- Hand-tightened nut that locks the swivel of a bench vise; two on each vise, so 6,000 a year.
- Datum: its seat, a 19 mm spot face in ductile iron with a 10.4 x 12 mm slot in the middle.
- An M10 x 1.5 bolt stands 12 mm out of the seat.
- A sliding crossbar turns it: 8 mm rod, 82 mm long, with captive ends 9.5 mm across and 2 mm thick.
- Beside it runs the vise's cast barrel, of 43.5 mm radius. The barrel's axis is 55 mm to the side and 33.5 mm above the seat. The bar's short end has to swing past it, with room for rough casting and paint.
- Tightening: 7 N m by hand, 19 N m at most, or about 9.5 kN of pull.
- Oil, filings and sweaty hands.

At its widest the barrel comes within 11.5 mm of the nut's axis, so the nut must be slim. I turn it from 17 mm free-cutting steel bar, which leaves 3 mm there.

The crossbar's hole is 8.2 mm, 24 mm above the seat. That lies over the thread: 16.5 mm are tapped and the drill's full width stops at 19 mm, just short of the cross hole. Its point, which the model leaves out, runs about 2.5 mm deeper and breaks into the cross hole. That does no harm to thread or bar, but the burr must come off before the bar goes in. The whole nut is 32 mm high.

The bar's thick end would stick out towards the barrel. So I drill a 10 mm seat, 2 mm deep with the drill's slope at its floor, at each mouth of the cross hole. The end sinks about 2.5 mm into it and passes the barrel by about 3 mm.

Under 9.5 kN the ring of contact round the slot, about 85 mm2, sees some 112 MPa, which ductile iron bears. Chamfers and zinc plating finish it.

The model, in CadQuery:

```python
"""Lock nut."""

from math import radians, tan
import cadquery as cq

LOCK_D, LOCK_H, LOCK_CHAMFER, BAR_Z = 17, 32, 0.8, 24
BAR_HOLE = 8.2
BAR_SEAT_D, BAR_SEAT, BAR_SEAT_SLOPE = 10, 2, 31  # either end sinks into a drilled seat in the lock nut, to pass the cast barrel
LOCK_TAP = (10, 1.5, 16.5, 19)
BAR_SEAT_RISE = tan(radians(BAR_SEAT_SLOPE))

size, pitch, thread, depth = LOCK_TAP
seat = BAR_SEAT_D / 2

nut = (
    cq.Workplane("XY")
    .circle(LOCK_D / 2)
    .extrude(LOCK_H)
    .edges("%CIRCLE")
    .chamfer(LOCK_CHAMFER)
    .faces("<Z")
    .workplane()
    .cboreHole(size - pitch, size, thread, depth)
)

bar_hole = cq.Workplane("YZ", origin=(0, 0, BAR_Z)).circle(BAR_HOLE / 2).extrude(LOCK_D, both=True)

bar_seat = (
    cq.Workplane("XZ", origin=(LOCK_D / 2, 0, BAR_Z))
    .polyline([(0, 0), (-BAR_SEAT - seat * BAR_SEAT_RISE, 0), (-BAR_SEAT, seat), (0, seat)])
    .close()
    .revolve(360, (0, 0), (1, 0))
)

result = nut.cut(bar_hole).cut(bar_seat).cut(bar_seat.mirror("YZ"))
```
